The lower knife of an NH2 fuse plugs into this contact, which passes 400 A on to a terminal plate. Datum: centre of the insulator's top, y toward the upper clip, z up.
- Fuse: knife 6 x 25 mm, pushed in from above, lower edge to rest at z 39. The upper clip begins at y 97; the standard asks for 80 ± 3 mm between the clips.
- Pull-out force of the whole fuse: 150 to 400 N, of which the upper clip gives at least 65 N.
- Two ring springs, 2.5 mm wire on an 11.5 mm mean radius, 15 mm apart, press with 85 N each on the knife.
- Terminal plate, 34 x 4 mm, lies flat on the foot and leaves toward -y.
- Two M5 screws at y ±8 hold clip and plate. The porcelain has four 5 mm sockets, 2 mm deep, at x ±7.5, y ±9.
- The joint runs hot in still indoor air.
- 9,000 are needed a year.

The clip has to carry 400 A and keep its grip when hot. Copper does the first but relaxes with heat, so steel rings do most of the second: at a friction of 0.3 they alone hold 2 × 2 × 85 × 0.3 = 102 N. With the upper clip's 65 N, the fuse stays above 150 N.

I stamp and fold it from 2.5 mm strip, then tin it. It is 29 mm long, which sets the clips 82.5 mm apart. The 4 mm pegs can shift 0.5 mm in their sockets and take the gap to 83 mm, the upper limit; a 28 mm clip would let it reach 83.5 mm, which is too wide. The upper clip has play on its pegs too, and both insulators on their screws, so a gauge must hold the clips 82.5 mm apart while the insulators are screwed down. A 2 mm slit divides each side into two 13.5 mm fingers, so that each finds the knife by itself. They are formed leaning in and lie flat on a 6 mm knife; the tips flare to guide it.

The fingers have 135 mm² in all, or 3.0 A/mm². At the 3.6 mm eyes for the rings this falls to 4 × 9.9 × 2.5 = 99 mm², or 4.0 A/mm², a short neck that the wider metal must cool; a heating test must confirm it.

The foot is flat for 34 mm between its bends, as the terminal plate needs. A tab beside the fingers stops the knife at z 39.

CAD program (CadQuery, mm):

```python
"""Fuse clip."""

import math

import cadquery as cq

FIX_HOLE = 5.5
FIX_PITCH = 16
PEGS = (15, 18)
PEG_D = 4
PEG_H = 1.2
LEAF_T, LEAF_R, BLADE_T = 2.5, 2, 4  # the pair of leaves carries 2.8 to 3.0 A a mm2, and more only past the rings' eyes
LEAF_X = (BLADE_T + LEAF_T) / 2
FOOT_Z = LEAF_T / 2
FINGER = [(3.7, 38), (3.25, 56), (5.5, 64)]  # formed leaning in, so that it lies flat on a fuse's knife
FUSE_BLADE_H = 25
CLIP_LINE = [(20.25, FOOT_Z), (20.25, 12), (LEAF_X, 19), *FINGER]
CLIP_L, CLIP_H, SLIT_W, CLIP_SLIT_Z = 29, FINGER[-1][1], 2, 15  # this length ends 82.5 short of the upper clip
TAB_W = 8
TAB_LINE = [(0, FOOT_Z), (CLIP_L / 2 + 3.5, FOOT_Z), (CLIP_L / 2 + 1.5, CLIP_H - FUSE_BLADE_H)]
RING_PITCH = 15
CLIP_SEAT = (50.5, 29, 3.6)
DIMPLE_D, DIMPLE_HOLE = 4, 2  # pierced and coined


def bent_section(plane, line, thickness, radius):
    """Edge view of a strip that is bent along its middle line."""
    points = [cq.Vector(*p) for p in line]
    ways = [(b - a).normalized() for a, b in zip(points, points[1:])]
    r = radius + thickness / 2

    # points of the middle line with its direction there: start, three for each bend, end
    stations = [(points[0], ways[0])]
    for p, a, b in zip(points[1:], ways, ways[1:]):
        turn = a.getAngle(b) / 2
        stations += [
            (p - a * (r * math.tan(turn)), a),
            (p + (b - a).normalized() * (r / math.cos(turn) - r), (a + b).normalized()),
            (p + b * (r * math.tan(turn)), b),
        ]
    stations.append((points[-1], ways[-1]))

    left, right = (
        [(p.x - d * w.y, p.y + d * w.x) for p, w in stations] for d in (thickness / 2, -thickness / 2)
    )
    section = cq.Workplane(plane).moveTo(*right[0])
    for side in (left, right[::-1]):
        section = section.lineTo(*side[0])
        for i in range(1, len(side) - 1, 3):
            section = section.lineTo(*side[i]).threePointArc(side[i + 1], side[i + 2])
        section = section.lineTo(*side[-1])
    return section.close()


def leaf_plane(line, z, offset=0):
    """The middle plane of a contact's leaf at height z, or one beside it: x up the leaf, z outward."""
    (x0, z0), (x1, z1) = next((a, b) for a, b in zip(line, line[1:]) if a[1] <= z < b[1])
    plane = cq.Plane(
        origin=(x0 + (x1 - x0) * (z - z0) / (z1 - z0), 0, z),
        xDir=(x1 - x0, 0, z1 - z0),
        normal=(z1 - z0, 0, x0 - x1),
    )
    return cq.Workplane(plane).workplane(offset=offset)


def leaf(line, length, dimple_z, eye_z, eye_d):
    """Half a contact, with an eye and a dimple for each of its two ring springs."""
    half = bent_section("XZ", [(0, FOOT_Z), *line], LEAF_T, LEAF_R).extrude(length / 2, both=True)
    eyes = (
        leaf_plane(line, eye_z)
        .rarray(1, RING_PITCH, 1, 2)
        .circle(eye_d / 2)
        .extrude(0.75 * LEAF_T, both=True)
    )
    return (
        half.cut(eyes)
        .copyWorkplane(leaf_plane(line, dimple_z, LEAF_T / 2))
        .rarray(1, RING_PITCH, 1, 2)
        .cskHole(DIMPLE_HOLE, DIMPLE_D, 90, depth=1.5 * LEAF_T)
    )


def fuse_stop():
    """A tab beside a clip, on which the fuse's knife comes to rest."""
    return bent_section("YZ", TAB_LINE, LEAF_T, LEAF_R).extrude(TAB_W / 2, both=True)


def contact(half, *tabs):
    """Both leaves on one foot, with two screw holes and four half-sheared pegs."""
    whole = half.mirror("YZ", union=True)
    for tab in tabs:
        whole = whole.union(tab)
    foot_top = cq.Workplane("XY", origin=(0, 0, LEAF_T))
    return (
        whole.copyWorkplane(foot_top)
        .rarray(1, FIX_PITCH, 1, 2)
        .hole(FIX_HOLE, 2 * LEAF_T)
        .copyWorkplane(cq.Workplane("XY"))
        .rarray(*PEGS, 2, 2)
        .circle(PEG_D / 2)
        .extrude(-PEG_H)
        .copyWorkplane(foot_top)
        .rarray(*PEGS, 2, 2)
        .circle(PEG_D / 2)
        .cutBlind(-PEG_H)
    )


plain = leaf(CLIP_LINE, CLIP_L, *CLIP_SEAT)
slit = (  # two fingers a side
    leaf_plane(CLIP_LINE, CLIP_SLIT_Z, -2 * LEAF_T)
    .center(CLIP_H / 2, 0)
    .slot2D(CLIP_H, SLIT_W)
    .extrude(CLIP_H)
)
half = plain.cut(slit)

result = contact(half, fuse_stop())
```
